The robot's lidar looks out from a bay under the canopy. This trim closes the bay above the lidar and covers the gap round its top.

Datum: the lidar's axis and its top face, heights positive upward.
- The lidar is 100 mm across and gives off 10 W. Its optical window runs from −7 to −58 mm.
- The canopy's tray is a flat surface at +20.
- Behind, the neck has two flat front faces 31 mm behind the axis, from 41 to 62 mm to each side. Bond to them.
- Nothing may cover the window ahead of the axis, and the lidar must come out without force: the neck is lifted straight up off it, with the tray and this trim.

It carries no load. It gets sun, rain and a hose now and then. One per robot, so 100 a year.

It is a shallow lid: a 3 mm disc that ends flush under the tray at +20, and a skirt that comes down to −2. The skirt just overlaps the lidar's top edge and stays 5 mm above its window. Inside it is 104 mm across, 2 mm clear of the lidar all round, and the disc leaves 17 mm of air above the warm case.

The skirt is about 6 mm thick. The back is cut off flat at 31 mm, where it is glued to the neck. There, 2 mm cheeks curve down beside the window and round off its corners, behind the axis, at the ends of the view. Two shallow round recesses, 5 mm across, mark the skirt.

Printed upside down on its lid in ASA, it needs no support under the disc. Then it is sanded and painted.

CAD program (build123d, mm):

```python
"""Lidar cap, the right way up, in the robot's coordinates.

Z is the height over the floor, and the front faces -Y. The lidar's axis is at X = 0, Y = -135, and its top face at Z = 496.
"""

import math
from build123d import *

WALL = 3
HUMP_Z = 420
TRAY_Z = 516
LIDAR_Y = -135
NECK = [(0, -104, 0), (62, -104, 3), (73, -88, 6), (66, 60, 100), (60, 92, 12), (42, 104, 12)]
CAP = [(0, TRAY_Z), (0, 513), (52, 513), (52, 494), (58, 494, 2), (59, TRAY_Z)]
WINDOW_END_R = 20  # the cheeks round off the ends of the lidar's window
TRIM_SPOT_D = 5
TRIM_SPOT_ANGLES = (-130, -50)
CAP_SPOT = (57.2, 499)


def rounded(corners):
    """A face from corners (x, y, radius)."""
    points = [Vector(c[0], c[1]) for c in corners]
    ends = []
    for a, p, b, c in zip(points[-1:] + points, points, points[1:] + points[:1], corners):
        r, u, v = c[2] if len(c) > 2 else 0, (a - p).normalized(), (b - p).normalized()
        half = math.radians(u.get_angle(v)) / 2
        ends.append((p + u * (r / math.tan(half)), p + (u + v).normalized() * (r / math.sin(half) - r), p + v * (r / math.tan(half))) if r else (p, None, p))
    edges = []
    for (start, mid, end), following in zip(ends, ends[1:] + ends[:1]):
        edges += ([Edge.make_three_point_arc(start, mid, end)] if mid else []) + [Edge.make_line(end, following[0])]
    face = Face(Wire(edges))
    return face if face.normal_at().Z > 0 else -face


def prism(corners, plane, start, end):
    """The outline on that plane, from start to end along its normal."""
    return Solid.extrude(plane.offset(start) * rounded(corners), plane.z_dir * (end - start))


def at(origin, z=(0, 0, 1), x=None):
    """A place whose Z points along z."""
    return Plane(origin=origin, z_dir=z, x_dir=x).location


def turned(profile):
    """The section (r, z), turned about Z."""
    return Solid.revolve(Plane.XZ * rounded(profile), 360, Axis.Z)


def broken(r, z0, z1, edge):
    """A cylinder's line with its ends chamfered inward, or outward for a negative edge."""
    return [(r - edge, z0), (r, z0 + abs(edge)), (r, z1 - abs(edge)), (r - edge, z1)] if edge else [(r, z0), (r, z1)]


def ring(bore, d, z0, z1, edge=0, mouth=0):
    """A plain ring or, without a bore, a round; edge and mouth break its outer and inner edges."""
    return turned(broken(d / 2, z0, z1, edge) + broken(bore / 2, z0, z1, -mouth)[::-1])


def block(x0, x1, y0, y1, z0, z1, r=0):
    return prism([(x0, y0, r), (x1, y0, r), (x1, y1, r), (x0, y1, r)], Plane.XY, z0, z1)


def along_x(section, x0, x1):
    return prism(section, Plane.YZ, x0, x1)


def lidar_trim(section, bore, z, toward, spot):
    """A ring round the lidar, which ends on the neck. From its edge at z, cheeks reach down toward the window's middle."""
    y, r = NECK[0][1], WINDOW_END_R
    corner = along_x([(y - r, z), (y, z), (y, z + toward * (r - 2)), (y - r, z + toward * (r - 2))], -70, 70) - Solid.make_cylinder(r, 140, Plane((-70, y - r - 1, z + toward * (r + 1)), z_dir=(1, 0, 0)))
    add(Pos(0, LIDAR_Y) * turned(section))
    add(corner.moved(Pos(0, 0, -toward)) & Pos(0, LIDAR_Y) * ring(bore, bore + 4, HUMP_Z, TRAY_Z))
    add(block(-70, 70, y, 0, HUMP_Z, TRAY_Z), mode=Mode.SUBTRACT)
    add([Pos(0, LIDAR_Y) * Rot(0, 0, angle) * at((spot[0], 0, spot[1]), (1, 0, 0)) * ring(0, TRIM_SPOT_D, 0, WALL) for angle in TRIM_SPOT_ANGLES], mode=Mode.SUBTRACT)


with BuildPart() as cap:
    lidar_trim(CAP, 2 * CAP[3][0], CAP[3][1], -1, CAP_SPOT)

result = cap.part
```
